The lower front of a floor-washing robot needs a tough skin that also carries a contact bar beneath it. Datum: on the floor under the drive axle, x forward, y left, z up, mm.

- Room: y ±300, nose to x 522, z 78 to 235.
- Steel tabs with M6 threads stand inside each flank, outer faces at y ±271, at x 160, z 129 and 209.
- The base plate lies on top at z 235; M5 screws come down through it at (486,±90).
- The contact bar's brackets take M5 screws from below, at z 80: (303,±273), (422,±212) and (502,±76).
- Wheel covers end at x 135.5, with their lower edge at z 110.
- The bar is hit with up to 200 N rearward.
- Wet floors, daily scrapes; 300 a year, and no costly tool.

A part this size at 300 a year suits rotational moulding, whose tools are cheap, and HDPE takes scrapes without paint. The process gives a closed hollow body, which I use: two 3.5 mm skins, 26 mm over both, are far stiffer than one.

The body wraps the front from x 136.5, 1 mm clear of the wheel covers. It is 155 mm high, and its nose leans from x 518 at the foot to 505 at the top. Behind about x 286 the lower edge steps up to z 110, level with the covers. Edges have a 6 mm radius so that powder fills them. The nose has a shallow recess, 8 mm deep. That leaves 11 mm between the skins. Powder can bridge a gap under about three walls, 10.5 mm, and a recess 11 mm deep would leave only 8 mm.

At each of the tabs' four threads a 17 mm hole in the outer skin lets the screw's head through, and a 6.6 mm hole in the inner skin takes its shank. So the screw clamps one skin on steel and can't crush the hollow. But the 17 mm holes also let water in, and without a drain it would stand up to 37 mm deep in the foot. So two 8 mm drain holes go through the underside, at (370,±249), clear of the contact bar and its brackets.

Eight M5 inserts take the other screws. Their hold in a 3.5 mm wall under the 200 N knock is to be tested.

CAD program (build123d, mm):

```python
"""Bumper."""

from functools import cache
from math import cos, radians, sqrt, tan
from build123d import *

RIGHT, LEFT = -1, 1
SIDES = (RIGHT, LEFT)
PLATE_Z = 235
SKIRT_Z, BUMPER_Z = 110, 80
BASE_NOSE = 504
CROWN_R = 750
CORNER_X = 227
BASE_CORNER_R = 290
SHELL_X = 101
LOWER_HALF = 297
BULGE_HALF = 307
LOWER_SPLIT_X = 136
LOWER_SCREW_Z = (129, 209)
BUMPER_SCREW_X = 160
BUMPER_T, BUMPER_WALL, BUMPER_EDGE_R, BUMPER_NOSE, BUMPER_NOTCH_X = 26, 3.5, 6, 518, 286
BUMPER_RECESS_Z, BUMPER_RECESS = 152, (152, 55, 8)
BUMPER_TOP_BOLT, BAR_BOLTS = (486, 90), [(303, -273), (303, 273)]
BUMPER_DRAINS, BUMPER_DRAIN_D = [(370, -249), (370, 249)], 8  # water comes in round the screws' heads
BAR_MOVES = [23, (520, 12), 5, (60, 14), 5, (262, 42), 5, (80, 22)]
BAR_NOSE, STAY_HOLES = 516, (11.5, 26.5)


def at(origin, axis=(0, 0, 1), across=None):
    """A place whose z runs along axis."""
    return Plane(origin, x_dir=across, z_dir=axis).location


def ahead(place, length):
    return place * Pos(0, 0, length)


def between(table, value):
    """Straight interpolation in rows of (key, value)."""
    for (a, p), (b, q) in zip(table, table[1:]):
        if value <= b:
            break
    return p + (q - p) * (value - a) / (b - a)


def outline(points, radius=0, radii=None):
    """A polygon with rounded corners; radii gives single corners their own."""
    turn = sum(a[0] * b[1] - b[0] * a[1] for a, b in zip(points, points[1:] + points[:1]))
    with BuildSketch() as sketch:
        Polygon(*(points if turn > 0 else points[::-1]), align=None)
        for k, point in enumerate(points):
            if r := (radii or {}).get(k, radius):
                fillet(sketch.vertices().sort_by_distance((*point, 0))[0], r)
    return sketch.sketch


def grown(face, amount, kind=Kind.ARC):
    return Face(face.face().outer_wire().offset_2d(amount, kind=kind)) if amount else face.face()


def prism(face, plane, start, end):
    """A face pushed along its plane's normal."""
    with BuildPart() as part:
        with BuildSketch(plane.offset(start)):
            add(face)
        extrude(amount=end - start, dir=plane.z_dir)
    return part.part


def across_y(face, y0, y1):
    """A face drawn in x and z, pushed from y0 to y1."""
    return prism(face, Plane.XZ, -y1, -y0)


def rod(d, z0, z1, place=Location()):
    with BuildPart() as part:
        with Locations(ahead(place, (z0 + z1) / 2)):
            Cylinder(d / 2, abs(z1 - z0))
    return part.part


def track(start, heading, moves):
    """Edges from a start and a heading: a number goes straight on, (radius, angle) turns left."""
    here, way, edges = Vector(start), Vector(1, 0).rotate(Axis.Z, heading), []
    for move in moves:
        if isinstance(move, tuple):
            radius, angle = move
            spoke = way.rotate(Axis.Z, -90 if angle > 0 else 90) * radius
            points = [here - spoke + spoke.rotate(Axis.Z, angle * u) for u in (0, 0.5, 1)]
            edges.append(Edge.make_three_point_arc(*points))
            here, way = points[-1], way.rotate(Axis.Z, angle)
        else:
            edges.append(Edge.make_line(here, here + way * move))
            here += way * move
    return edges


def rounded(length, width, radius, centre=(0, 0)):
    with BuildSketch() as sketch:
        with Locations(centre):
            RectangleRounded(length, width, radius)
    return sketch.sketch


def body_plan(half, corner_x, corner_r, nose, rear, inset=0, rear_r=None, rear_x=0, draft=0):
    """The body's plan: flanks, corner arcs and crown; behind, a square end at rear, or arcs of rear_r from rear_x."""
    corner, crown = Vector(corner_x, half - corner_r / cos(radians(draft))), Vector(nose - CROWN_R, 0)
    r, big, apart = corner_r - inset, CROWN_R - inset, (corner - crown).length
    along, way = (big**2 - r**2 + apart**2) / (2 * apart), (corner - crown).normalized()
    crease = crown + way * along + way.rotate(Axis.Z, 90) * sqrt(big**2 - along**2)
    start = corner + Vector(0, r).rotate(Axis.Z, -draft)
    y = start.Y + (start.X - rear) * tan(radians(draft))
    with BuildSketch() as sketch:
        with BuildLine():
            ThreePointArc((crease.X, -crease.Y), (nose - inset, 0), crease)
            for s in SIDES:
                RadiusArc((crease.X, s * crease.Y), (start.X, s * start.Y), -s * r)
                Line((start.X, s * start.Y), (rear_x if rear_r else rear, s * y))
                if rear_r:
                    tail = half - rear_r + sqrt((rear_r - inset) ** 2 - (rear - rear_x) ** 2)
                    RadiusArc((rear_x, s * y), (rear, s * tail), -s * (rear_r - inset))
            Line((rear, -(tail if rear_r else y)), (rear, tail if rear_r else y))
        make_face()
    face = sketch.face()
    return face if face.normal_at().Z > 0 else -face


def ruled(low, z0, high, z1):
    """The solid between two plans, with true planes where its sides are flat."""
    loft = Solid.make_loft([Pos(0, 0, z0) * low.outer_wire(), Pos(0, 0, z1) * high.outer_wire()], ruled=True)
    faces = []
    for face in loft.faces():
        corners = [e @ 0 for e in face.outer_wire().order_edges()]
        flat = face.geom_type != GeomType.PLANE and (face.normal_at(0.1, 0.1) - face.normal_at(0.9, 0.8)).length < 1e-7
        faces.append(Face(Wire.make_polygon(corners)) if flat else face)
    return Solid(Shell(faces))


def dish(face, plane, depth, grow=0, blend=0):
    """A recess with walls at 45 degrees: its floor is the face, depth under the plane."""
    with BuildPart() as part:
        floor = grown(face, grow * tan(radians(22.5)))
        rise = depth + grow + 12
        add(Solid.make_loft([plane.offset(-depth - grow) * floor.outer_wire(), plane.offset(12) * grown(floor, rise).outer_wire()], ruled=True))
        if blend:
            fillet(part.faces().sort_by(Axis(plane.origin, plane.z_dir))[0].edges(), blend + grow)
    return part.part


def swollen(core, amount):
    """A solid grown all round, which rounds its edges."""
    with BuildPart() as part:
        add(core)
        offset(amount=amount, kind=Kind.ARC)
    return part.part


def bumper_hull(inset, z0, z1):
    rows = [(z, *(between([(BUMPER_Z, low), (PLATE_Z, high)], z) for low, high in ((CORNER_X + 5, CORNER_X), (BASE_CORNER_R + 10, BASE_CORNER_R), (BUMPER_NOSE, BASE_NOSE + 1)))) for z in (z0, z1)]
    return ruled(body_plan(LOWER_HALF, *rows[0][1:], SHELL_X, inset), z0, body_plan(LOWER_HALF, *rows[1][1:], SHELL_X, inset), z1)


@cache
def bumper_core():
    """The bumper, smaller all round by the radius of its edges."""
    inset = BUMPER_EDGE_R
    lean = (BUMPER_NOSE - BASE_NOSE - 1) / (PLATE_Z - BUMPER_Z)
    face = Plane((BUMPER_NOSE - lean * (BUMPER_RECESS_Z - BUMPER_Z), 0, BUMPER_RECESS_Z), x_dir=(0, 1, 0), z_dir=(1, 0, lean))
    notch = outline([(0, 0), (BUMPER_NOTCH_X + 8, 0), (BUMPER_NOTCH_X - 2, SKIRT_Z), (0, SKIRT_Z)], radii={2: 9})
    with BuildPart() as body:
        add(bumper_hull(inset, BUMPER_Z + inset, PLATE_Z - inset))
        add(bumper_hull(BUMPER_T - inset, BUMPER_Z - 5, PLATE_Z + 5), mode=Mode.SUBTRACT)
        split(bisect_by=Plane.YZ.offset(LOWER_SPLIT_X + 0.5 + inset), keep=Keep.TOP)
        add(across_y(grown(notch, inset), -BULGE_HALF, BULGE_HALF), mode=Mode.SUBTRACT)
        add(dish(rounded(*BUMPER_RECESS), face, 8, inset), mode=Mode.SUBTRACT)  # leaves three walls' room for the powder
    return body.solid()


@cache
def bumper_body(inset=0):
    return swollen(bumper_core(), BUMPER_EDGE_R - inset)


def bar_path(end_x=None):
    """The middle of the bumper bar's carrier, from its right end to its left."""
    tip = track((BAR_NOSE, 0), 90, BAR_MOVES)[-1] @ 1
    tail = [tip.X - end_x] if end_x else []
    return track((end_x or tip.X, -tip.Y), 0, tail + BAR_MOVES[:0:-1] + [2 * BAR_MOVES[0]] + BAR_MOVES[1:] + tail)


BAR_STAYS = [at(edge @ 0.5 + Vector(0, 0, BUMPER_Z), (0, 0, -1), (edge % 0.5).rotate(Axis.Z, 90)) for edge in (bar_path()[k] for k in (2, 6, 8, 12))]  # x points inward
BUMPER_SCREWS = [at((BUMPER_SCREW_X, s * (LOWER_HALF - BUMPER_T + BUMPER_WALL), z), (0, s, 0)) for s in SIDES for z in LOWER_SCREW_Z]
BUMPER_INSERTS = [Pos(BUMPER_TOP_BOLT[0], s * BUMPER_TOP_BOLT[1], PLATE_Z) for s in SIDES] + [at((x, y, BUMPER_Z), (0, 0, -1)) for x, y in BAR_BOLTS]
BUMPER_INSERTS += [stay * Pos(STAY_HOLES[k], 0) for stay, k in zip(BAR_STAYS, (1, 0, 0, 1))]


def bumper_holes():
    """Each drilled hole of the bumper: place, diameter, depth."""
    drains = [(at((x, y, BUMPER_Z), (0, 0, -1)), BUMPER_DRAIN_D, 7) for x, y in BUMPER_DRAINS]
    return [(ahead(p, BUMPER_T - BUMPER_WALL), 17, 7) for p in BUMPER_SCREWS] + [(p, 6.6, 7) for p in BUMPER_SCREWS] + [(p, 6, 7) for p in BUMPER_INSERTS] + drains


with BuildPart() as bumper:
    add(bumper_body())
    add(bumper_body(BUMPER_WALL), mode=Mode.SUBTRACT)
    add([rod(d, -depth, 1, p) for p, d, depth in bumper_holes()], mode=Mode.SUBTRACT)

result = bumper.part
```
